In a folding stair chair a tubular strut supports the knees, and this piece connects the strut's lower end to the hip pivot, which does not lie on the tube's axis. The tube ends in a flat, 33.7 mm wide and 3 mm thick; from the centre of that end, the pivot lies 55.4 mm further along the axis and 42.2 mm to one side, in the plane of the flat, and the strut's other pivot is 262 mm back along the axis. The joint turns by hand on a 12 mm bush, the force between the two pivots reaches about 500 N in compression, and two per chair make 600 a year.

Bending the tube that sharply so close to a flattened end would be difficult, so the offset is cut from plate instead. The piece is 3 mm thick and 33.7 mm wide, the same as the tube's flat, and butt-welds to it without a step.

From the weld it curves through 55° on a 45 mm centre-line radius and ends in a round eye about the pivot. The 12.25 mm hole turns freely on the bush and leaves nearly 11 mm of metal all round.

The force runs straight between the pivots, while the curve bulges about 35 mm away from that line: 500 N × 35 mm = 17.5 N m. The section resists this edge-on with a modulus of 568 mm³. That would be 31 MPa in a straight bar; so tight a curve raises it by a third at its inner edge, to 41 MPa, or 46 MPa with the direct load, so S235 is sufficient.

One flat laser cut makes it. The eye is masked when the welded strut is powder-coated.

The model, in CadQuery:

```python
"""Strut foot. The origin is the strut's other pivot; X runs along the tube, whose flat ends at x = 262, and the hip pivot lies off the axis toward -Z."""

from math import atan2, cos, degrees, dist, pi, radians, sin, tan
import cadquery as cq

HIP = (-646, 238)
KNEE = (-462, 500)
LUG_T = 3
EYE_D = 12.25
TUBE_WALL = 1.5
LINK_D = 22
STRUT_SLOPE = 62.5
STRUT_L = 262
STRUT_ELBOW = 288
STRUT_BEND_R = 45


def polar(length, angle, start=(0, 0)):
    return start[0] + length * cos(radians(angle)), start[1] + length * sin(radians(angle))


def local(point, origin, angle):
    """A chassis point in a frame at origin whose first axis rises at angle."""
    return polar(dist(point, origin), degrees(atan2(point[1] - origin[1], point[0] - origin[0])) - angle)


def flat_w(d, wall=TUBE_WALL):
    """The width of a tube pressed flat."""
    return pi * (d - wall) / 2 + wall


def curved_end(start, elbow, r, eye):
    """The curved flat end of a link, cut from sheet and butt welded to the pressed tube."""
    half = flat_w(LINK_D) / 2
    turn = degrees(atan2(eye[1], eye[0] - elbow))  # negative: the end bends toward -Z
    bend = (elbow - r * tan(radians(-turn / 2)), -r)
    outer, inner = r + half, r - half
    return (
        cq.Workplane("XZ")
        .moveTo(start, half)
        .lineTo(bend[0], half)
        .threePointArc(polar(outer, 90 + turn / 2, bend), polar(outer, 90 + turn, bend))
        .lineTo(*polar(half, turn + 90, eye))
        .threePointArc(polar(half, turn, eye), polar(half, turn - 90, eye))
        .lineTo(*polar(inner, 90 + turn, bend))
        .threePointArc(polar(inner, 90 + turn / 2, bend), (bend[0], -half))
        .lineTo(start, -half)
        .close()
        .moveTo(*eye)
        .circle(EYE_D / 2)
        .extrude(LUG_T / 2, both=True)
    )


def make_strut_foot():
    return curved_end(STRUT_L, STRUT_ELBOW, STRUT_BEND_R, local(HIP, KNEE, STRUT_SLOPE - 180))


result = make_strut_foot()
```
